- Carries the flight controller of a spraying drone above its power board.
- Stands on four rubber mounts, 8 mm across with M3 threads, at the corners of a 52 mm square. The datum is that square's centre.
- The controller weighs up to 0.15 kg and is held by one strap up to 20 mm wide, which passes round it at the middle of two opposite sides.
- Some of its wires come up from below, at the centre.
- Plugs stand round the deck on the board below; stay within 50 mm of the centre so that fingers reach them.
- Must not conduct. Dry, but shaken by the rotors.
- 3,000 a year.

The deck must insulate and be flat, and it carries almost nothing. That suits phenolic sheet, drilled and routed, which needs no mould. At 1.5 mm it is light.

The outline is a 66 mm square, 7 mm beyond the mounts' centres. Its corners are rounded at 7 mm about the screw holes, so the furthest point is 44 mm from the centre and the plugs stay within reach.

The screw holes are 3.4 mm. Two slots, 24 × 4 mm, take the strap. They lie between the mounts, 26 mm from the centre, and leave 5 mm of sheet to the edge. The strap runs under the deck from slot to slot and, at 20 mm wide, would cover a 16 mm hole in the middle. So the wires come up beside it, through two 16 mm holes midway between the slots and 20 mm to either side of the centre. They begin 12 mm out, as far as the strap can shift in its slots, and leave 5 mm of sheet to the edge.

The part in FreeCAD (millimetres):

```python
"""Controller deck."""

import FreeCAD as App
import Part
from FreeCAD import Vector

BOARD_POST = 26
BOARD_HOLES = [(sx * BOARD_POST, sy * BOARD_POST) for sx in (1, -1) for sy in (1, -1)]
DECK_SIZE = 66
DECK_T = 1.5
DECK_SLOT = (4, 24, 16)
CLEAR = {3: 3.4, 4: 4.5}


def slot(x, y, length, width):
    """A slot along x, centred on (x, y), as deep as the deck."""
    r = width / 2
    s = length / 2 - r
    edges = [
        Part.LineSegment(Vector(x - s, y - r, 0), Vector(x + s, y - r, 0)),
        Part.Arc(Vector(x + s, y - r, 0), Vector(x + s + r, y, 0), Vector(x + s, y + r, 0)),
        Part.LineSegment(Vector(x + s, y + r, 0), Vector(x - s, y + r, 0)),
        Part.Arc(Vector(x - s, y + r, 0), Vector(x - s - r, y, 0), Vector(x - s, y - r, 0)),
    ]
    wire = Part.Wire([e.toShape() for e in edges])
    return Part.Face(wire).extrude(Vector(0, 0, DECK_T))


width, length, hole = DECK_SLOT
deck = Part.makeBox(DECK_SIZE, DECK_SIZE, DECK_T, Vector(-DECK_SIZE / 2, -DECK_SIZE / 2, 0))
corners = [e for e in deck.Edges if abs(e.Length - DECK_T) < 1e-6]
deck = deck.makeFillet(DECK_SIZE / 2 - BOARD_POST, corners)

cuts = [Part.makeCylinder(CLEAR[3] / 2, DECK_T, Vector(x, y, 0)) for x, y in BOARD_HOLES]
for y in (BOARD_POST, -BOARD_POST):  # for the controller's strap
    cuts.append(slot(0, y, length, width))
for x in ((length + hole) / 2, -(length + hole) / 2):  # for the wires, on either side of the strap
    cuts.append(Part.makeCylinder(hole / 2, DECK_T, Vector(x, 0, 0)))

result = deck.cut(cuts)
Part.show(result)
```
